We need the floor skin of an open lunar rover's body, two a year, which closes the body from below and carries its batteries. Measured from the middle of the body, x forward, it meets end walls at x ±1,020, side walls with inner faces at y ±897 and cross walls at x 0 and ±620; 60 mm wide beams run lengthwise on it at y ±140 and ±867, and six ribs reach through it with tabs 4 × 50 mm, the long way across, at x 892, −797 and −923, y ±802. Four bearers, 40 × 436 mm, stand on it at x −75 and −535, y ±450, each with 461 N from the batteries during tests on Earth, and dust from the riders' boots must fall out of both footwells, which lie between x 0 and 620. In each footwell two cross members, 20 mm wide, at x 106 and 516, run between the lengthwise beams under the riders' feet and are welded to the floor at their ends.

The floor joins everything welded to it, so I make it one flat piece, 2,040 × 1,794 mm, laser-cut from 3 mm 5052, which welds well and needs no tooling.

The bearers stand close to the cross walls, at most 85 mm away. Taken as a strip as wide as the bearer is long, the sheet sees 461 × 85 / (436 × 3² / 6) = 60 MPa. That is modest for the sheet, but welding softens it, so the bearers' welds deserve a look after the first load test.

Each footwell gets an opening of 520 × 580 mm with 20 mm corners. It leaves about 43 mm of floor beside the lengthwise beams, enough to weld cross members to. The six tab slots are 4.3 × 51 mm: they locate the ribs in the jig, and the tabs are welded from below.

The model, in FreeCAD:

```python
"""Belly."""

import FreeCAD as App
import Part
from FreeCAD import Vector

WELD_GAP = 0.15
SKIN = 3
TUB_X = 1020
TUB_Y = 900
INSIDE_Y = TUB_Y - SKIN
BOX_X = 620
SILL_W = 60
TUNNEL_Y = 110
SHELF_T = 4
HOLD_DOWN = (50, 110, 130)
HOLD_DOWN_X = {1: 955, -1: -860}
HOLD_RIB_W = 130
HOLD_RIB_TAB = 50
HOLD_RIB_FOOT = (SILL_W + HOLD_RIB_W) / 2
HOLD_RIB_X = [x + k * (HOLD_DOWN[2] - SHELF_T) / 2 for x in HOLD_DOWN_X.values() for k in (1, -1)][1:]


def slot(size, x, y):
    return Part.makeBox(size[0], size[1], SKIN + 2, Vector(x - size[0] / 2, y - size[1] / 2, -1))


def opening(size, x, y):
    box = slot(size, x, y)
    corners = [e for e in box.Edges if abs(e.Vertexes[0].Z - e.Vertexes[-1].Z) > 1]
    return box.makeFillet(20, corners)


belly = Part.makeBox(2 * TUB_X, 2 * INSIDE_Y, SKIN, Vector(-TUB_X, -INSIDE_Y, 0))
cuts = [opening((520, 580), BOX_X / 2, side * (TUNNEL_Y + INSIDE_Y) / 2) for side in (1, -1)]  # dust falls out of the footwells
cuts += [
    slot((SHELF_T + 2 * WELD_GAP, HOLD_RIB_TAB + 1), x, side * (INSIDE_Y - HOLD_RIB_FOOT))
    for x in HOLD_RIB_X
    for side in (1, -1)
]

result = belly.cut(cuts)
Part.show(result)
```
